Each of a drone's six arms is a 40 mm aluminium tube held between two hub plates. Design the piece that grips it, used once above and once below the tube: 12,000 a year.

- The plates' inner faces are 24 mm above and below the tube's axis.
- Four M4 bolts run through both plates at 27 mm along and 26 mm across from the clamp's centre, and squeeze the stack.
- Over that centre, an M3 screw comes through the upper plate to keep the tube from sliding out. It needs a thread in the upper piece and must reach the tube.
- Worst load: 150 N upward on the arm, 678 mm out from the clamp's centre.
- Room along the tube: 38 mm inward and 40 mm outward of the centre.
- The tube must slide in by hand before the bolts are tightened.
- Damp, with some chemical mist, up to 40 °C.

The load makes 150 N × 0.678 m = 102 N m at the clamp. Spread over a 65 mm saddle on a 40 mm tube, the peak pressure is about 6 × 102,000 / (40 × 65²) = 3.6 MPa. Glass-filled nylon bears that easily, and at 12,000 a year a mould is the cheap way to make a ribbed saddle.

The piece is 68 mm long and 64 mm wide. A 3 mm wall arches over the tube, and a flange of the same thickness joins four bosses that stand up to the plate. A cross rib between each pair of bosses carries the bolts' squeeze. The two pieces stop 0.8 mm apart, so the bolts close on the tube and not on nylon.

Both ends of the bore flare by about 0.5 mm to let the tube in. A central boss has a 4 mm hole right through, for a pressed-in M3 insert. Above and below are the same moulding, so one tool serves both.

The part in CadQuery (millimetres):

```python
"""Root clamp. Half of an arm's root clamp: a saddle with a flange, two cross ribs and four bolt bosses."""

import cadquery as cq

CLEAR = {3: 3.4, 4: 4.5, 5: 5.5}  # clearance holes
DRAFT = 1.0
LEAD_IN = 0.6
SLIT = 0.8  # left between the halves of a clamp
INSERT_D = 4.0
PLATE_GAP = 48
ROOT_L = 68
ROOT_W = 64
ROOT_WALL = 3
ROOT_BOLTS = [(x, y) for x in (-27, 27) for y in (-26, 26)]
ROOT_BOSS_D = 9
INNER_D = 40


def chamfered_bore(radius, land, length):
    """A bore about x: a plain land, with a lead-in from each end."""
    side = [(land / 2, radius), (length / 2, radius + LEAD_IN), (length / 2, 0)]
    points = side + [(-x, r) for x, r in reversed(side)]
    return cq.Workplane("XY").polyline(points).close().revolve(360, (0, 0, 0), (1, 0, 0))


def root_bore():
    return chamfered_bore(INNER_D / 2, ROOT_L - 3, ROOT_L + 0.4)


top, low = PLATE_GAP / 2, SLIT / 2
footprint = cq.Sketch().rect(ROOT_L, ROOT_W).vertices().fillet(5).reset()

# saddle, with drafted ends
saddle = (
    cq.Workplane("YZ")
    .circle(INNER_D / 2 + ROOT_WALL)
    .extrude(ROOT_L / 2 + 1, both=True)
    .intersect(cq.Workplane("XY").placeSketch(footprint).extrude(top + 1, taper=DRAFT))
)
flange = cq.Workplane("XY").placeSketch(footprint).extrude(low + ROOT_WALL, taper=DRAFT)
ribs = (
    cq.Workplane("XY")
    .pushPoints([(x, 0) for x in (-27, 27)])
    .rect(ROOT_WALL + 0.4, 2 * ROOT_BOLTS[1][1])
    .extrude(top, taper=DRAFT)
)
boss = cq.Solid.makeCone(ROOT_BOSS_D / 2 + 0.4, ROOT_BOSS_D / 2, top)
bosses = cq.Workplane("XY").pushPoints(ROOT_BOLTS + [(0, 0)]).eachpoint(lambda loc: boss.moved(loc))

bolt_hole = cq.Solid.makeCone(CLEAR[4] / 2 + 0.25, CLEAR[4] / 2, top)
bolt_holes = cq.Workplane("XY").pushPoints(ROOT_BOLTS).eachpoint(lambda loc: bolt_hole.moved(loc))
insert_hole = cq.Workplane("XY").circle(INSERT_D / 2).extrude(top)  # for the retaining screw's insert
slit = cq.Workplane("XY", origin=(0, 0, low)).rect(2 * ROOT_L, 2 * ROOT_W).extrude(-SLIT)

result = (
    saddle.union(flange)
    .union(ribs)
    .union(bosses)
    .cut(root_bore())
    .cut(bolt_holes)
    .cut(insert_hole)
    .cut(slit)
)
```
